- Anchors the mains cord inside a table grill, so that a pull never reaches the terminals.
- Datum: inside face of the shell's 0.6 mm steel floor, midway between two 3.9 mm holes 20 mm apart along x.
- Cord: 7.5 mm silicone, lying on the floor along y, between the holes.
- Screws come up from below: 3.5 mm thread-forming, 9.5 mm long.
- Above: a reflector pan at about 250 °C, 15.9 mm from the floor.
- Pull: 100 N, repeated, as IEC 60335-1 asks of appliances above 4 kg.
- One per grill, 60,000 a year.

The pan overhead decides the material. PA6 melts near 220 °C, and this piece sits a few millimetres below metal at about 250 °C, so I mould it in PPS-GF40.

It is a bar on two legs. The legs are bosses about 7.9 mm across at 20 mm centres, which leaves 12 mm between them for the 7.5 mm cord. They stand on the floor and set the squeeze, whatever the screws' torque. A rib 2 mm wide crosses the cord and ends 6 mm above the floor, pressing it in by 1.5 mm. A narrow rib bites the sheath better than a flat bar would.

At 10.5 mm tall the clamp stays 5.4 mm from the pan. The 2.8 mm pilots run right through, and the screws reach 8.9 mm into them, so no point stands out at the top. The top is flat, the outer walls below it taper 1 degree and the pilots about half a degree, so it parts at that face without slides. Whether 1.5 mm holds 100 N is for the pull test.

CAD program (OpenSCAD, mm):

```openscad
// Cord clamp. A bar on two bosses; its rib squeezes the cord against the shell's floor

$fn = 96;

DRAFT = 1;
PILOT_D = 2.8;
BOSS_D = 7.5;
CORD_D = 7.5;
CLAMP_SPAN = 20;
CLAMP_H = 10.5;
CORD_SQUEEZE = 1.5;

eps = 0.01;

module at_bosses() {
    for (x = [-1, 1] * CLAMP_SPAN / 2)
        translate([x, 0, 0]) children();
}

// Round post that narrows by the draft as it rises
module drafted_post(r, h) {
    cylinder(h = h, r1 = r, r2 = r - h * tan(DRAFT));
}

module bar() {
    hull() at_bosses() drafted_post(BOSS_D / 2 + 1, 2.5);
}

module bosses() {
    at_bosses() drafted_post(BOSS_D / 2 + 0.2, CLAMP_H);
}

module rib() {
    size = [CLAMP_SPAN, 2];
    h = CLAMP_H - CORD_D + CORD_SQUEEZE;
    inset = 2 * h * tan(DRAFT);
    linear_extrude(height = h, scale = [1 - inset / size.x, 1 - inset / size.y])
        square(size, center = true);
}

module pilots() {
    at_bosses()
        translate([0, 0, -eps])
            cylinder(h = CLAMP_H + 2 * eps, r1 = PILOT_D / 2, r2 = PILOT_D / 2 - 0.1);
}

difference() {
    // Bar, bosses and rib all hang from the top face
    translate([0, 0, CLAMP_H]) mirror([0, 0, 1]) union() {
        bar();
        bosses();
        rib();
    }
    pilots();
}
```
